This arm holds a circuit breaker closed: it sits on the front end of the main shaft and carries the roller that rests on the trip latch, 160 mm from the shaft's axis. The opening spring pulls with 19.4 kN at an effective arm of 151 mm, which puts 19.4 x 151 / 160 = 18.3 kN on the roller, square to the arm and 20 mm ahead of its front face. The shaft ends in a hexagon of 49.94 mm across flats with a corner on the arm's line, an 8 mm cross hole square to that line, 15.9 mm ahead of the hexagon's shoulder, and no end thread; the roller's stud has a 30.04 mm seat, 25.1 mm long, and is drawn in from behind by a screw on a washer 40 mm across and 6.35 mm thick. A fixed plate stands 2.1 mm behind the arm, and a link to the position flag pivots on an M6 shoulder screw 90 mm from the axis. The arm swings 40° in each of 10,000 operations; we build 300 a year.

All of the opening spring's torque passes through this arm, 18.3 kN x 160 mm = 2930 N m, and it must not work loose under shock. The shaft offers no end thread, so I press the arm on. Its broached hexagon is 49.9 mm across, 0.04 mm under the shaft's, and an 8 mm cross pin secures it.

The thickness comes from the stud. Its 25.1 mm seat needs a hole 25.4 mm deep, so that the screw can draw it in, and the washer behind it can't stand proud with a fixed plate only 2.1 mm away. A recess 42 mm wide and 6.35 mm deep takes the washer, which makes 31.75 mm in all.

The hub's radius is 48 mm. If the section through the pin hole carried the whole torque, it would see 2,930,000 / 31,400 mm³ = 93 MPa, which is modest for 42CrMo4. From there the arm tapers to a 32 mm radius round the stud. I mill it from plate and blacken it. An M6 thread at 90 mm takes the flag link's screw.

The model, in build123d:

```python
"""Latch arm. Pressed on its hexagon, and pinned.

The origin is on the shaft's axis, in the arm's rear face; +z points to the front."""

from math import acos, cos, degrees, radians, sin
from build123d import *

TIGHT = 0.04
CLEAR = {4: 4.5, 5: 5.5, 6: 6.6, 8: 9, 10: 11, 12: 13.5, 16: 17.5, 20: 22, 24: 26}  # clearance holes
PITCH = {4: 0.7, 5: 0.8, 6: 1, 8: 1.25, 10: 1.5, 12: 1.75, 16: 2, 24: 3}  # ISO 261 coarse threads
SMALL_THREAD_L = 17
LEVER_T = 19.05
PIN_BUSH = 23
HEX_PLAY = 0.06
PLATE_T = 25.4
END_HEX = 50
ROLLER_ARM = 160
STUD_SEAT = 30
ARM_T = 31.75
ARM_HEX = END_HEX - HEX_PLAY - TIGHT
ARM_PIN = (8, 90)
STUD_WASHER = (CLEAR[10], 40, ARM_T - PLATE_T)
FLAG_ARM = 90
UP = (Align.CENTER, Align.CENTER, Align.MIN)
CUT = Mode.SUBTRACT


def polar(radius, angle, centre=(0, 0)):
    return centre[0] + radius * cos(radians(angle)), centre[1] + radius * sin(radians(angle))


def arm(hub, tip, length, z=0):
    """A lever along x: two circles of these radii and their tangents."""
    lean = degrees(acos((hub - tip) / length))
    with BuildSketch(Plane.XY.offset(z)) as sketch:
        with BuildLine():
            ThreePointArc(polar(hub, lean), (-hub, 0), polar(hub, -lean))
            Line(polar(hub, -lean), polar(tip, -lean, (length, 0)))
            ThreePointArc(polar(tip, -lean, (length, 0)), (length + tip, 0), polar(tip, lean, (length, 0)))
            Line(polar(tip, lean, (length, 0)), polar(hub, lean))
        make_face()
    return sketch.sketch


def hexagon(across, z=0, turn=0):
    with BuildSketch(Plane.XY.offset(z)) as sketch:
        RegularPolygon(across / 2, 6, major_radius=False, rotation=turn)
    return sketch.sketch


def rounds(d, z0, z1, places=((0, 0),), on=Plane.XY, mode=Mode.ADD):
    """Round bosses between two heights over a plane."""
    with Locations(*[on.location * Pos(x, y, min(z0, z1)) for x, y in places]):
        Cylinder(d / 2, abs(z1 - z0), align=UP, mode=mode)


def holes(d, z0, z1, places=((0, 0),), on=Plane.XY):
    rounds(d, z0, z1, places, on, CUT)


def core_hole(d, depth, pitch=None):
    """Diameter and depth of the drill before a tap."""
    pitch = pitch or PITCH[d]
    return round(d - pitch, 1) if d < 15 else round(2 * (d - pitch)) / 2, depth + 2.5 * pitch


def tapped(d, z0, z1, places=((0, 0),), on=Plane.XY, pitch=None):
    """Blind threads from z0 to z1."""
    core, depth = core_hole(d, abs(z1 - z0), pitch)
    holes(core, z0, z0 + depth if z1 > z0 else z0 - depth, places, on)
    holes(d, z0, z1, places, on)


def lever(hub, across, bores, turn=0, bore=PIN_BUSH, tip=22, t=LEVER_T):
    with BuildPart() as part:
        extrude(arm(hub, tip, max(bores)), t)
        extrude(hexagon(across, turn=turn), t, mode=CUT)
        holes(bore, 0, t, [(r, 0) for r in bores])
    return part.part


with BuildPart() as part:
    add(lever(48, ARM_HEX, (ROLLER_ARM,), bore=STUD_SEAT, tip=32, t=ARM_T))
    holes(STUD_WASHER[1] + 2, 0, STUD_WASHER[2], [(ROLLER_ARM, 0)])
    tapped(6, ARM_T, ARM_T - SMALL_THREAD_L, [(FLAG_ARM, 0)])
    holes(ARM_PIN[0], -END_HEX, END_HEX, [(0, ARM_T / 2)], Plane.XZ)

result = part.part
```
